- Rear door of a drone's battery box, lifted off by hand at every battery change.
- Measured from the tray's top face and the door's middle, z up, in mm.
- It covers an opening framed to 218 high, with side panels' outer faces at x = ±111.
- It stands between the tray, whose top face at z = 0 runs out under it, and the hub's lower plate, whose underside at z = 218 reaches 0.5 out over it.
- Two bars, 10 square and 219 long, lie across its outside at z = 50 and 138. Each has M3 threads at x = 0 and ±52.
- The bars' captive M4 screws pass the door at x = ±104.5 into the box's posts.
- Inside, four foam pads, 30 wide and 20 high, are glued on at x = ±77, z = 50 and 138. Through them the battery pushes outward with up to 392 N.
- The battery needs cooling air.
- 100 a year; rain.

The pads lie straight behind the bars, so the battery's push goes through the sheet and into the bars without bending it much. The door only has to close the opening and hold pads and bars together. Thin 5052, 0.91 mm, does that and keeps the door light in the hand.

It is a flat rectangle, 222 × 217 mm, with 2 mm corners, cut by laser in one go. Six 3.4 mm holes fix the two bars. Four 4.5 mm holes at the edges pass the captive M4 screws.

The room between tray and hub plate is 218 high. A door of the same height would have no play, and one cut slightly too high would jam there. So it is 217 high, which leaves 0.5 mm free above it and 0.5 mm below.

Eighteen slots of 32 × 6 mm let air through, in three columns of six. Their rows are 29 mm apart from z = 36 up. This puts both bars and all four pads on the solid strips between rows, so no slot is covered and the pads have their full area for glue.

The model, in build123d:

```python
"""Battery door, drawn flat: its height runs along y from the tray's top face, and its outside faces +z."""

from functools import cache
from build123d import *

PANEL = 1.52
SKIN = 0.91
CLEAR = {3: 3.4, 4: 4.5, 5: 5.5, 6: 6.6}
BOX_BAR, BOX_X, BOX_H = 10, 104.5, 218
SLOT, SLOT_PITCH, SLOT_LOW, SLOT_ROWS = (32, 6), (60, 29), 36, 6
DOOR_Z = (50, 138)
DOOR_SCREW_X = (-52, 0, 52)
DOOR_PLAY = 0.5  # over the tray, and under the hub's plate
DOOR_HOLES = [(x, z) for z in DOOR_Z for x in (BOX_X, -BOX_X)]
DOOR_BAR_HOLES = [(x, z) for z in DOOR_Z for x in DOOR_SCREW_X]


def pierce(points, d):
    """Round holes in a sketch."""
    with Locations(*points):
        Circle(d / 2, mode=Mode.SUBTRACT)


def end_panel(screws, rows, play=0):
    """The box's front or back; rows: how many slots its middle column has; play: what its top and bottom edges each leave free."""
    with BuildSketch() as panel:
        with Locations((0, play)):
            RectangleRounded(2 * (BOX_X + PANEL) + BOX_BAR, BOX_H - 2 * play, 2, align=(Align.CENTER, Align.MIN))
        pierce(screws, CLEAR[3])
        with Locations(*[(i * SLOT_PITCH[0], SLOT_LOW + j * SLOT_PITCH[1]) for i in (-1, 0, 1) for j in range(SLOT_ROWS if i else rows)]):
            SlotOverall(*SLOT, mode=Mode.SUBTRACT)
    return panel.sketch


@cache
def make_battery_door():
    with BuildPart() as door:
        with BuildSketch():
            add(end_panel(DOOR_BAR_HOLES, SLOT_ROWS, DOOR_PLAY))
            pierce(DOOR_HOLES, CLEAR[4])
        extrude(amount=SKIN)
    return door.part


result = make_battery_door()
```
